- Closes the lower end of a hollow motor shaft: holds the slip ring in, carries the angle sensor's magnet and backs the bearing spring.
- Datum: the shaft's lower end face, on the axis, z up.
- Shaft: M8 x 0.5 outside thread, z 0 to 3.
- Slip ring: flange 7.3 x 0.6 mm, to be clamped against z 0. Its fixed stub and a fork 4.4 mm across pass down the middle; at assembly so does the plug on its leads, 4.7 mm across corners.
- Ring magnet: 10 x 5 x 3 mm, underside at z -4, magnetised across.
- Wave washer, 8.1 x 9.9 mm: rests on this part at z 2.4 and pushes with 8 N, or 25 N when the loaded output is tugged.
- Bearing's fixed outer ring: 10.8 mm inside, from z 2.8.
- Stationary well around it: 13 mm across, floor z -4.4.
- Undone by hand for repairs; 900 rpm.
- 100 a year.

Three jobs at one shaft end fit in one ring nut, so a single thread releases the slip ring and the rotor. Steel would draw the magnet's field away from the sensor; brass doesn't, and it turns easily.

The nut is 12 mm across and 6.4 mm high, 0.5 mm clear of the well's wall and 0.4 mm of its floor. A pocket of 10.05 x 3 mm takes the magnet from below. Above it a 0.4 mm web with a 5 mm hole presses the slip ring's flange against the shaft.

Tightened to 0.2 N m, the nut pulls with about 125 N. Because the nut stops on the flange, its torque doesn't change the spring's load.

With a smooth outside, the nut couldn't be relied on to come undone by hand: 0.2 N m takes 33 N at the rim. So the lowest 3 mm, which stand free once the base is off, have a straight knurl of 0.5 mm pitch, at most 12 mm across when finished, for fingers or padded pliers. Its grooves are 0.15 mm deep and leave over 0.8 mm of wall round the magnet.

The thread is 2 mm long, four turns, above a relief 1 mm wide. An outer bevel of 0.8 mm narrows the top face to 10.4 mm: it still backs the whole washer, but can't touch the bearing's outer ring.

CAD program (FreeCAD, mm):

```python
"""Magnet seat. Its underside is at z 0 here, which is z -4 from the brief's datum."""

import FreeCAD as App
import Part
from FreeCAD import Vector

LEAD_IN = 0.3
MOTOR_Z = 11.8
EDGE = 0.2  # edge break on turned pieces
SHAFT_D = 8
LOWER_BEARING_Z = 2.5
WAVE_H = 0.25
SHIM_T = 0.15
SHIM_Z = LOWER_BEARING_Z - SHIM_T
WAVE_Z = SHIM_Z - WAVE_H
SHAFT_END = -0.3
THREAD_SINK = 0.1  # chamfer at the thread's mouth
CAPSULE_RIM_T = 0.6
CAPSULE_Z = MOTOR_Z + SHAFT_END - CAPSULE_RIM_T
SENSE_D, SENSE_BORE, SENSE_H, SENSE_PLAY = 10, 5, 3, 0.05
SEAT_D, SEAT_WEB, SEAT_BEVEL = 12, 0.4, 0.8
RELIEF_D, RELIEF_W = 8.2, 1
KNURL_GROOVES, KNURL_DEPTH, KNURL_H = 75, 0.15, 3  # straight, 0.5 pitch; SEAT_D is its finished size
SEAT_FLOOR = SENSE_H + SEAT_WEB
SEAT_Z = CAPSULE_Z - SEAT_FLOOR
SEAT_H = MOTOR_Z + WAVE_Z - SEAT_Z


def turned(*corners):
    """Half section of a turned piece, from corners (diameter, height) or (diameter, height, chamfer)."""
    places = [Vector(c[0] / 2, 0, c[1]) for c in corners]
    points = []
    for i, c in enumerate(corners):
        p = places[i]
        if len(c) == 3:
            for neighbour in (places[i - 1], places[(i + 1) % len(places)]):
                points.append(p + (neighbour - p).normalize() * c[2])
        else:
            points.append(p)
    return Part.Face(Part.makePolygon(points + points[:1]))


SEAT_SECTION = (
    (SENSE_D + SENSE_PLAY, 0, LEAD_IN), (SEAT_D, 0, EDGE), (SEAT_D, SEAT_H, SEAT_BEVEL), (SHAFT_D, SEAT_H, THREAD_SINK), (SHAFT_D, SEAT_FLOOR + RELIEF_W),
    (RELIEF_D, SEAT_FLOOR + RELIEF_W), (RELIEF_D, SEAT_FLOOR), (SENSE_BORE, SEAT_FLOOR), (SENSE_BORE, SENSE_H), (SENSE_D + SENSE_PLAY, SENSE_H))

seat = turned(*SEAT_SECTION).revolve(Vector(0, 0, 0), Vector(0, 0, 1), 360)

# Knurl on the end that stands free once the base is off
r = SEAT_D / 2
groove = Part.Face(Part.makePolygon([
    Vector(r - KNURL_DEPTH, 0, 0), Vector(r, -KNURL_DEPTH, 0),
    Vector(r + KNURL_DEPTH, 0, 0), Vector(r, KNURL_DEPTH, 0),
    Vector(r - KNURL_DEPTH, 0, 0)])).extrude(Vector(0, 0, KNURL_H))
grooves = [groove.rotated(Vector(0, 0, 0), Vector(0, 0, 1), (i + 0.5) * 360 / KNURL_GROOVES)
           for i in range(KNURL_GROOVES)]
seat = seat.cut(grooves)

result = seat
Part.show(result)
```
